A curved blade, 10.9 m long, breaks the crust of a sludge bed and needs a stiff back. All radii are from the blade's pivot. Its side toward the pivot is a 3 mm skin, outer radius 558 mm, covering 48 degrees. Cross plates divide it into six bays of 1,806 mm, and one back closes each bay. A flat bar, 50 × 15 mm, runs along the ridge of all six, with its inner face at radius 795 mm on the blade's middle line. The bed can press with 14 kN, spread over the whole length, and the blade may then bend no more than 31 mm toward the tool, which turns inside the skin. Against this load the blade is held at its ends only. Sludge, water and ammonia reach every face. 180 a year.

For 31 mm of bending at 14 kN over 10.9 m, the blade needs I of about 3.8e7 mm⁴. A curved 3 mm skin alone is nowhere near that, so skin, back and ridge bar have to work as one closed box.

The back is a channel with splayed flanks in 2 mm stainless 304, laser cut and folded twice. Its ridge is 60 mm wide, which gives the 50 mm bar a flat seat with room for a weld on each side. The two flanks slope down to the skin, where they land about 380 mm apart, 20 degrees to either side of the middle line.

The flanks mainly hold the bar away from the skin, so 2 mm is enough. The whole box reaches about 4.5e7 mm⁴ and bends 26 mm. Each back is 1,806 mm long and fits between two cross plates, to which it is welded.

The part in build123d (millimetres):

```python
"""Blade back."""

import math
from build123d import *

COVER_T = 2
SHEET_T = 3
BEND = 1.5  # inner radius of every fold, in thicknesses
BLADE_R = 555
BLADE_ARC = (-11, 37)
BLADE_MIDDLE = sum(BLADE_ARC) / 2
BLADE_BACK = 20
RIDGE_R = 795
RIDGE_W = 60
BLADE_BAY = 1806
SIDES = (-1, 1)


def polar(radius, angle):
    return radius * math.cos(math.radians(angle)), radius * math.sin(math.radians(angle))


def walk(start, heading, t, moves):
    """Stations (point, heading) along the middle of a sheet: a move is a flat's length, or a bend's (angle to the left, inner radius)."""
    at, legs = Vector(start), []
    for move in moves:
        if isinstance(move, tuple):
            turn, side = move[0], math.copysign(90, move[0])
            centre = at + Vector(polar(move[1] + t / 2, heading + side))
            legs.append([(centre + Vector(polar(move[1] + t / 2, heading + turn * k - side)), heading + turn * k) for k in (0, 0.5, 1)])
        else:
            legs.append([(at, heading), (at + Vector(polar(move, heading)), heading)])
        at, heading = legs[-1][-1]
    return legs


def sheet_section(start, heading, t, *moves):
    legs = walk(start, heading, t, moves)
    with BuildSketch() as section:
        with BuildLine():
            for leg in legs:
                for side in (-90, 90):
                    (ThreePointArc if len(leg) == 3 else Line)(*[at + Vector(polar(t / 2, way + side)) for at, way in leg])
            for at, way in (legs[0][0], legs[-1][-1]):
                Line(at + Vector(polar(t / 2, way - 90)), at + Vector(polar(t / 2, way + 90)))
        make_face()
    return section.sketch


def folded(t, *corners):
    """Section of a sheet whose middle line runs through the corners."""
    runs = [Vector(b) - Vector(a) for a, b in zip(corners, corners[1:])]
    ways = [math.degrees(math.atan2(run.Y, run.X)) for run in runs]
    turns = [(b - a + 180) % 360 - 180 for a, b in zip(ways, ways[1:])]
    setback = [0, *((BEND + 0.5) * t * math.tan(math.radians(abs(turn) / 2)) for turn in turns), 0]
    moves = [runs[0].length - setback[1]]
    for k, turn in enumerate(turns, 1):
        moves += [(turn, BEND * t), runs[k].length - setback[k] - setback[k + 1]]
    return sheet_section(corners[0], ways[0], t, *moves)


def ridge(radius, across):
    """A point so far out along the blade's middle line, and so far across it."""
    return Vector(radius, across).rotate(Axis.Z, BLADE_MIDDLE)


low, high = [polar(BLADE_R + SHEET_T + 0.9, BLADE_MIDDLE + t * BLADE_BACK) for t in SIDES]
with BuildPart() as back:
    with BuildSketch(Plane.YZ):
        add(folded(COVER_T, low, *[ridge(RIDGE_R - COVER_T / 2, t * RIDGE_W / 2) for t in SIDES], high))
    extrude(amount=BLADE_BAY / 2, both=True)

result = back.part
```
